The crank winds the tap changer's springs and is then thrown round by them. Heights are from the top of the bearing's inner ring, 20 bore, on which it rests.

It sits on a 20 mm shaft with a 6 × 6 × 20 key, centred 11.5 up and 90° ahead of the throw. A circlip holds it at 23. At 30 mm radius it carries a hardened 12 mm pin that takes up to 1,990 N from the springs. The bearing's fixed housing reaches 2.5 up, out to radius 25. A gear turns below, with its face at 1 up. Two catches stand on it to 17 up, between radii 36.5 and 49. Their end faces are in one plane, 16.1 from the axis, and must meet the crank's flanks after a quarter turn either way. Peak torque is 43 N m. 300 a year, in oil.

The catches decide the shape. For contact after a quarter turn the flanks must be parallel and 16 from the centre line, so the arm is 32 wide. It reaches to radius 50, so the catches, which end at 49, bear over their full width.

The arm is 20 thick, from 3 to 23 up, which keeps it 2 off the gear's face and 0.5 off the bearing's housing. A boss 27 across fills the 3 mm down to the bearing and touches only the inner ring. Catch and arm overlap by 14 mm in height: 43 N m at a lever of about 39.5 is 1.1 kN on 190 mm², under 6 MPa.

I mill it from 42CrMo4. The key is the harder-worked place: 4.3 kN on about 35 mm² of flank is some 120 MPa, and the catches strike as well.

The pin is pressed into a bore right through the arm, with 14 mm of metal beyond it. Hub and arm meet in 10 mm radii.

The model, in CadQuery:

```python
"""Crank. z = 0 is the arm's underside, 3 above the top of the bearing's inner ring."""

import cadquery as cq

KEY_W = 6
HUB_KEYWAY_R = 12.8
BEARING = {6004: (20, 42, 12), 6008: (40, 68, 15), 6010: (50, 80, 16)}
PRESS = 0.02
SPINDLE_R = 10
ROOT_R = 0.5  # in the keyway, and where the boss meets the arm
RACE_W = BEARING[6004][2]
SHOULDER_R = 13
CRANK_THROW = 30
CRANK_Z = 1747
CRANK_T = 20
CRANK_W = 32
CRANK_L = 50
CRANK_HUB_R = 19
CRANK_PIN = (12, 43)
UPPER_BEARING_Z = 1732


def hub_keyway(length):
    """A bore of 20 with its DIN 6885 keyway."""
    bore = cq.Workplane("XY").circle(SPINDLE_R + 0.01).extrude(length, both=True)
    slot = (
        cq.Workplane("XY", origin=(0, 0, -length))
        .box(KEY_W, HUB_KEYWAY_R, 2 * length, centered=(True, False, False))
        .edges("|Z and >Y")
        .fillet(ROOT_R)
    )
    return bore.union(slot)


arm = cq.Workplane("XY").box(CRANK_L, CRANK_W, CRANK_T, centered=(False, True, False))
boss = cq.Workplane("XY").circle(SHOULDER_R + 0.5).extrude(-(CRANK_Z - UPPER_BEARING_Z - RACE_W))

result = (
    cq.Workplane("XY")
    .circle(CRANK_HUB_R)
    .extrude(CRANK_T)
    .union(arm)
    .edges("|Z and >X")
    .fillet(3)
    .edges("|Z")
    .edges("<X")
    .fillet(10)
    .union(boss)
    .edges(cq.selectors.NearestToPointSelector((0, 0, 0)))
    .fillet(ROOT_R)
    .cut(hub_keyway(CRANK_T))
    .cut(cq.Workplane("XY").center(CRANK_THROW, 0).circle((CRANK_PIN[0] - PRESS) / 2).extrude(CRANK_T))
)
```
